Dust and splashes must stay off a set of sprung electrical contacts whenever a robot is coupled to its tool, to IP54, and this ring seals round them. It sits in a round seat, 21 mm across and 3 mm deep, in the robot side's face; a contact block inside the seat reaches 7.9 mm from the seat's axis. The tool side closes along that axis until the faces touch, and has a flat-bottomed dish there, 23 mm across and 1.2 mm deep, with metal from 9.2 mm radius outwards. The closing force is shared with other seals and should stay small, the ring is worked at every tool change, and 800 rings are used in a year.

A solid ring squeezed between the faces would take much of the closing force, so I use a V-ring: a square foot in the seat and a thin lip that bends.

The lip is 0.95 mm thick and flares outward at 45° to 2.2 mm above the face. The dish leaves it 1.2 mm, so it folds by 1 mm. Its tip lies 10.5 mm from the axis, on the dish's metal rim.

The foot is 2 mm high and 21.5 mm across, 0.25 mm a side larger than the seat, so it grips before it is bonded. That squeeze closes the 16.6 mm bore to about 16 mm, which still clears the contact block by 0.1 mm a side. Above the foot the seat is open outside the lip, which gives the lip room to bend.

Nitrile rubber is compression moulded in a three-plate mould. The lip overhangs the foot, and the groove between them runs 1.8 mm in from the foot's side, so a two-part mould would not let the ring go. The middle plate fills this groove and is split into halves that draw apart sideways. The plates part at the lip's outer edge and at the foot's top edge, so flash stays off the sealing face.

The part in OpenSCAD (millimetres):

```openscad
// Gasket.

$fn = 96;

gasket_seat_d = 21;
gasket_seat_depth = 3;
gasket_bore = 16.6;
gasket_lip_h = 2.2;
gasket_lip_t = 0.95;
gasket_foot_h = 2;
gasket_squeeze = 0.25;

function polar(radius, angle, centre = [0, 0]) =
    centre + radius * [cos(angle), sin(angle)];

// A V-ring: a square foot, and a lip that the tool side's dish folds outward.
module gasket_section() {
    bore = gasket_bore / 2;
    foot = gasket_seat_d / 2 + gasket_squeeze;
    shoulder = gasket_foot_h - gasket_seat_depth;
    root = [bore, 0];
    tip = [bore + gasket_lip_h, gasket_lip_h];
    throat = polar(gasket_lip_t, -45, root);

    polygon([
        [bore, -gasket_seat_depth],
        [foot, -gasket_seat_depth],
        [foot, shoulder],
        [throat[0], shoulder],
        throat,
        polar(gasket_lip_t, -45, tip),
        tip,
        root
    ]);
}

module gasket() {
    rotate_extrude()
        gasket_section();
}

gasket();
```
